Safety scanners hang at the two front corners of a warehouse truck. Stretch film and splinters thrown up from the floor must be kept off the bracket and cable behind each one. Right corner, in mm: x forward, y left, z up.

- Skirt, steel, weldable: side face at y −408. The front face passes (410, −200) and falls back by 11°. The corner radius is 70.
- Scanner: 60 square, axis at (383, −424), facing outward at 50.5° to the x axis. Its window fills z 102 to 132 and must stay free.
- Its bracket begins at z 174, so the shield belongs between 132 and 174.
- The scanner is replaced by pulling it straight outward.
- The bumper below reaches y −460 and x 462; stay inside it.
- Occasional kicks, about 200 N.
- The left corner is the mirror image. 600 a year in all.

A flat shelf of 3 mm mild steel, welded to the skirt at the height of the scanner's collar, closes the space from below. With no bends, the same laser-cut blank turned over fits the other corner.

Its inner edge follows the skirt's side, its 70 mm corner and its slanting front, so it can be welded along the whole line. Two tails run on, back to x 200 and across to y −250. They spread a kick over a long weld instead of denting the skirt's thin corner.

Round the scanner I cut a notch 66 mm wide, which leaves 3 mm on each side. The shelf ends 4 mm short of the scanner's axis, so the notch is open to the front and the scanner pulls straight out. Behind the scanner, a web of 9 mm joins the two halves and keeps them one piece for welding. The outer corners are rounded, for people's shins and for the paint.

CAD program (CadQuery, mm):

```python
"""Scanner guard, the right one. x and y are the brief's; its underside, z = 0 here, is welded on at z 146."""

import math
import cadquery as cq

SIDE, SHEET, PANEL_REAR = 408, 3, 35
SKIRT_FRONT = 410
SKIRT_FLAT = 200
SKIRT_SLANT = 11
SKIRT_R = 70
SCANNER_OUT = 42
SCANNER_W = 60
SIDES = (-1, 1)  # right, left


def tan(degrees):
    return math.tan(math.radians(degrees))


def corner_arcs(points):
    """The way round corners (u, v) or (u, v, radius): one point for a sharp corner, three for a round one."""
    way = []
    for before, corner, after in zip([points[-1], *points], points, [*points[1:], points[0]]):
        p, r = cq.Vector(*corner[:2]), corner[2] if len(corner) > 2 else 0
        if not r:
            way.append([p])
            continue
        a, b = (cq.Vector(*before[:2]) - p).normalized(), (cq.Vector(*after[:2]) - p).normalized()
        half = math.acos(a.dot(b)) / 2
        way.append([p + a * (r / math.tan(half)), p + (a + b).normalized() * (r / math.sin(half) - r), p + b * (r / math.tan(half))])
    return way


def outline(points):
    way = corner_arcs(points)
    last = way[-1][-1]
    sketch = cq.Workplane("XY").moveTo(last.x, last.y)
    for corner in way:
        if (corner[0] - last).Length > 1e-6:
            sketch = sketch.lineTo(corner[0].x, corner[0].y)
        if len(corner) == 3:
            sketch = sketch.threePointArc(corner[1], corner[2])
        last = corner[-1]
    return sketch.close()


def skirt_line():
    """The plan of the right half of the skirt's outside."""
    return [(PANEL_REAR, -SIDE), (SKIRT_FRONT - (SIDE - SKIRT_FLAT) * tan(SKIRT_SLANT), -SIDE, SKIRT_R), (SKIRT_FRONT, -SKIRT_FLAT)]


def scanner_place():
    """Straight out from the middle of the skirt's corner."""
    corner = corner_arcs(skirt_line())[1][1]
    return cq.Plane(
        cq.Location((corner.x, corner.y, 0))
        * cq.Location((0, 0, 0), (0, 0, 1), -(90 + SKIRT_SLANT) / 2)
        * cq.Location((SCANNER_OUT, 0, 0))
    )


def corner_wing(reach, half):
    """A plate that hugs the right corner of the skirt and ends at reach from the scanner's axis, outward positive."""
    nose = [scanner_place().toWorldCoords((reach, s * half)).toTuple()[:2] for s in SIDES]
    tail = [(SKIRT_FRONT - (y - SKIRT_FLAT) * tan(SKIRT_SLANT), -y) for y in (250, 350)]
    return outline([
        (200, -SIDE), (200, -SIDE - 16, 6), (300, -SIDE - 22, 30), (*nose[0], 12), (*nose[1], 12),
        (tail[1][0] + 24, tail[1][1], 30), (tail[0][0] + 16, tail[0][1], 6), tail[0], skirt_line()[1],
    ]).extrude(SHEET)


notch = (
    cq.Workplane(scanner_place())
    .box(SCANNER_W + 6, SCANNER_W + 6, SHEET, centered=(True, True, False))
    .edges("|Z")
    .fillet(3)
)
guard = corner_wing(-4, 50).cut(notch)

result = guard
```
